Job: the base on which a robot's mast is built and by which it is fixed to the frame. 40 a year.

Datum is the middle of the base; x is to the right, y to the rear.

- Above: two steel columns, 40 × 100 mm, at (±80, -88), with 5 mm gussets behind them to y = 87.
- Below: two steel bars, 40 mm wide, along y = ±110. Each has M10 threads at x = ±25 and ±160. Dowels of 10 mm stand up at (-130, 110) and (130, -110).
- Cables and a hose rise within x = ±51, y = -57 to 33. Their sealing plate hangs underneath on four M5 screws at (±40, -74) and (±40, 54).
- An equipment plate stands on top, with M6 screws at (±100, 133).

The mast brings 600 N m fore and aft and 400 N m sideways. The deck's opening leaves x = ±187 and y = ±146.

Columns and gussets stand on top and screws go down into the bars, so a flat steel plate that can be welded is enough: S235, 10 mm, laser-cut to 370 × 290 mm.

600 N m over bars 220 mm apart is 2.7 kN a row. The columns stand over the front bar. The gussets end 23 mm short of the rear bar's centre line, and each pulls with 1.36 kN between two screws, 55 mm from one and 80 mm from the other. So the plate bends mostly across, from screw to screw: 44 N m, about 46 MPa in the 58 mm of plate behind the gusset's end, a fifth of what S235 yields at. Eight 11 mm holes take the M10 screws.

One dowel gets a round hole. The other gets a 16 × 10.2 mm slot that points at the first, so an error in the dowels' distance can't jam the mast, yet it can't turn. The cable opening is 110 mm square with 15 mm corners, and ends 5 mm inside the columns. The M5 and M6 threads and the round dowel hole are finished after welding.

CAD program (build123d, mm):

```python
"""Mast foot."""

import math
from build123d import *

UP = (0, 0, 1)
DOWN = (0, 0, -1)
CLEAR = {3: 3.4, 4: 4.5, 5: 5.5, 6: 6.6, 8: 9, 10: 11, 12: 13.5}


def grid(xs, ys):
    return [(x, y) for x in xs for y in ys]


def pair(size):
    return (size, -size)


SEAT_Y = 110
SEAT_HOLES = (-160, -25, 25, 160)
SEAT_DOWEL_X, SEAT_DOWEL_D, SEAT_DOWEL_SLOT = 130, 10, (16, 10.2)  # outside the columns; the foot's hole and slot take any error in the dowels' distance
FOOT_W = 370
FOOT_L = 290
FOOT_T = 10
ENTRY_Y = -10
ENTRY_OPENING = 110
ENTRY_HOLES = grid(pair(40), pair(64))
GEAR_FEET = grid(pair(100), (133,))
FROM_TOP = (Align.CENTER, Align.CENTER, Align.MAX)


def on(point, way):
    """The place at a point whose z axis points that way."""
    return Plane(origin=point, z_dir=way).location


def bore(points, out, d, depth):
    """Holes from points on a face that looks toward out."""
    with Locations(*[on(p, out) for p in points]):
        Cylinder(d / 2, depth, align=FROM_TOP, mode=Mode.SUBTRACT)


def at_height(points, z):
    return [(x, y, z) for x, y in points]


def foot_screws():
    return grid(SEAT_HOLES, pair(SEAT_Y))


with BuildPart() as foot:
    with BuildSketch():
        RectangleRounded(FOOT_W, FOOT_L, 10)
        with Locations((0, ENTRY_Y)):  # the harness rises here
            RectangleRounded(ENTRY_OPENING, ENTRY_OPENING, 15, mode=Mode.SUBTRACT)
        with Locations((SEAT_DOWEL_X, -SEAT_Y)):  # it points at the other dowel
            SlotOverall(*SEAT_DOWEL_SLOT, rotation=-math.degrees(math.atan2(SEAT_Y, SEAT_DOWEL_X)), mode=Mode.SUBTRACT)
        with Locations(*foot_screws()):
            Circle(CLEAR[10] / 2, mode=Mode.SUBTRACT)
    extrude(amount=FOOT_T)
    bore([(-SEAT_DOWEL_X, SEAT_Y, 0)], DOWN, SEAT_DOWEL_D, FOOT_T)
    bore([(x, ENTRY_Y + y, 0) for x, y in ENTRY_HOLES], DOWN, 5, FOOT_T)
    bore(at_height(GEAR_FEET, FOOT_T), UP, 6, FOOT_T)

result = foot.part
```
